This is the right half of a small tilting camera housing under a quadcopter's nose. Origin: tilt axis at the middle plane; x aft, y right, z up, mm.

- The left half meets it at y 0, with pins 1.15 thick and 2.4 long at (x, z) = (2.5, 3.6) and (3.9, -1.4).
- Camera module: body 8 × 8, x -3.65 to 0.75, centred on y 4.3, z 0. It must sit level.
- Front window piece, across both halves: 19 × 9.4, front at x -7.3; its tab, 5.2 high, reaches y 10.15 at x -6.25 to -5.2.
- A fixed bearing pin, 2.8 thick, on the axis and a fixed 1.9 pin 3.7 above it both reach in to y 9.8.
- Drive: 34-tooth pinion, module 0.5, y 0 to 2.5, centre 17.5 away, 61° above aft.
- Tilt: 90° nose-down, stopped at both ends; 0.02 N m.
- Room: radius 10, y 11.4. Above the axis a fixed screw boss, 3.2 wide, hangs into it from y 8.9 outward, down to z 6.8.
- 100,000 yearly.

Bearing, stop, gear and module seat all have to agree in position, so I mould them into one ABS half that draws straight along the tilt axis.

A centre distance of 17.5 mm with 34 teeth leaves 36 for the camera. Ninety degrees is nine pitches, so ten teeth, and a sector of twelve leaves one to spare at each end. The tips reach 9.5 mm, inside the 10 mm room.

The side wall is 2.6 mm thick, against 1.15 mm elsewhere, because it takes a 3.0 mm bearing socket and a curved groove, both 1.5 mm deep. The groove is 2.15 mm wide, and its ends stop the fixed pin after 90°. No switch is needed.

Two ribs hold the module's body, one above and one below. Each clears it by 0.03 mm at the side wall and, because of the draft, by 0.11 mm at its free end, so a loose module can lean by 1.1°. Pressed onto one rib while the glue sets, it leans by 0.6°; glue holds it there. That isn't level, so the part as drawn misses this need. The side wall must get a flat pad between the ribs, 0.3 mm high, which meets the module's side at y 8.3. The pad lies square to the draw and needs no draft, so a module pressed onto it while the glue sets is level. Two bosses take the other half's pins. The front has a window with a slot behind it for the tab, so the window piece is trapped when the halves are glued.

The model, in CadQuery:

```python
"""Camera shell right."""

import math
import cadquery as cq

THIN = 1.0  # skin in front of the tab's slot, and beside it
DRAFT = 0.7
TILT_RANGE = 90
CAMERA_R, CAMERA_FRONT, CAMERA_HALF, CAMERA_CORNER = 6.5, -7.3, 11.2, 1.8
CAMERA_WALL = 1.15
FACE_W = 19.0
FACE_H = 9.4
FACE_R = 3.0
TRUNNION_D, STOP_PIN_D, STOP_R, PIN_DEPTH = 2.8, 1.9, 3.7, 1.4
MODULE = 0.5
SECTOR_TEETH = 36
GEAR_W = 2.5
MESH_ANGLE = 61
CAMERA_PINS = [(2.5, 3.6), (3.9, -1.4)]
SENSOR_W, SENSOR_RIB, SENSOR_PLAY = 8.0, (-3.2, -0.4), 0.03  # two ribs hold the module's square body, but their draft lets it lean


def tan(degrees):
    return math.tan(math.radians(degrees))


def way(degrees, length=1.0):
    return length * math.cos(math.radians(degrees)), length * math.sin(math.radians(degrees))


def teeth_outline(count, angles):
    """Involute teeth at the given directions, with 0.1 of backlash in a pair; closed through the centre."""
    pitch = MODULE * count / 2
    base, root, tip = pitch * math.cos(math.radians(20)), pitch - 1.25 * MODULE, pitch + MODULE

    def involute(r):
        a = math.acos(min(base / r, 1))
        return math.degrees(math.tan(a) - a)

    half = math.degrees((math.pi * MODULE / 2 - 0.05) / (2 * pitch)) + involute(pitch)
    outline = cq.Workplane("XZ").moveTo(0, 0)
    for a in angles:
        rise, fall = [[way(a + s * (half - involute(r)), r) for r in (root, pitch, tip)] for s in (-1, 1)]
        outline = (
            outline.lineTo(*rise[0])
            .threePointArc(rise[1], rise[2])
            .lineTo(*fall[2])
            .threePointArc(fall[1], fall[0])
        )
    return outline.close()


def camera_body(depth, wall=0.0):
    """The camera's profile, narrowing by the draft from the middle outward."""
    body = cq.Workplane("XZ")
    for y in (0, depth):
        inset = wall + y * tan(DRAFT)
        r, front, corner = CAMERA_R - inset, CAMERA_FRONT + inset, CAMERA_CORNER - inset
        body = (
            body.workplane(offset=-y)
            .moveTo(0, r)
            .lineTo(front + corner, r)
            .tangentArcPoint((front, r - corner), relative=False)
            .lineTo(front, corner - r)
            .tangentArcPoint((front + corner, -r), relative=False)
            .lineTo(0, -r)
            .threePointArc((r, 0), (0, r))
            .close()
        )
    return body.loft(ruled=True)


def face_seat(grow=0.05):
    """The window in a shell, and the slot for the face's tab."""
    # it narrows a little toward both ends, which is the shells' draft
    end, high = FACE_W / 2 + grow, FACE_H / 2 + grow
    low = high - end * tan(DRAFT)
    window = (
        cq.Workplane("YZ", origin=(CAMERA_FRONT - 10 * grow, 0, 0))
        .polyline([(-end, -low), (0, -high), (end, -low), (end, low), (0, high), (-end, low)])
        .close()
        .extrude(THIN + 0.8)
        .edges("|X and (<Y or >Y)")
        .fillet(FACE_R)
    )
    start = FACE_W / 2 - 2
    slot = (
        cq.Workplane("XY")
        .box(1.15, CAMERA_HALF - THIN - start, 5.4, centered=(False, False, True))
        .translate((CAMERA_FRONT + THIN, start, 0))
    )
    return window.union(slot)


inner_y = CAMERA_HALF - 2.6
step = 360 / SECTOR_TEETH
sector = teeth_outline(SECTOR_TEETH, [MESH_ANGLE + k * step for k in range(-10, 2)]).extrude(-GEAR_W)

shell = (
    camera_body(CAMERA_HALF)
    .edges(">Y")
    .fillet(1.0)
    .union(sector)
    .cut(camera_body(inner_y, CAMERA_WALL))
    .cut(face_seat())
)

# socket for the fixed bearing pin, and the groove whose ends stop the tilt
first, last = 92 - TILT_RANGE, 88
middle = (first + last) / 2
near, far = STOP_R - (STOP_PIN_D + 0.25) / 2, STOP_R + (STOP_PIN_D + 0.25) / 2
socket = (
    cq.Workplane("XZ", origin=(0, CAMERA_HALF, 0))
    .circle(TRUNNION_D / 2 + 0.1)
    .moveTo(*way(first, near))
    .threePointArc(way(middle, near), way(last, near))
    .tangentArcPoint(way(last, far), relative=False)
    .threePointArc(way(middle, far), way(first, far))
    .tangentArcPoint(way(first, near), relative=False)
    .close()
    .extrude(PIN_DEPTH + 0.1)
)
shell = shell.cut(socket)

# bosses behind the module, with holes
for x, z in CAMERA_PINS:
    shell = shell.union(
        cq.Workplane(obj=cq.Solid.makeCone(1.72, 1.62, inner_y + 0.5, cq.Vector(x, inner_y + 0.5, z), cq.Vector(0, -1, 0)))
    )
shell = shell.cut(cq.Workplane("XZ").pushPoints(CAMERA_PINS).circle(1.2 / 2).extrude(-2.8))

gap = SENSOR_W / 2 + SENSOR_PLAY
outer = CAMERA_R - 0.5
width, height = SENSOR_RIB[1] - SENSOR_RIB[0], outer - gap
inward = inner_y * tan(0.55)
seat = (
    cq.Workplane("XZ", origin=(sum(SENSOR_RIB) / 2, inner_y + 0.3, (gap + outer) / 2))
    .rect(width, height)
    .workplane(offset=inner_y + 0.3 - 0.7)
    .rect(width - 2 * inward, height - 2 * inward)
    .workplane(offset=0.5)
    .rect(width - 2 * 0.5, height - 2 * 0.5)
    .loft(ruled=True)
)
shell = shell.union(seat).union(seat.mirror("XY", (0, 0, 0)))

result = shell
```
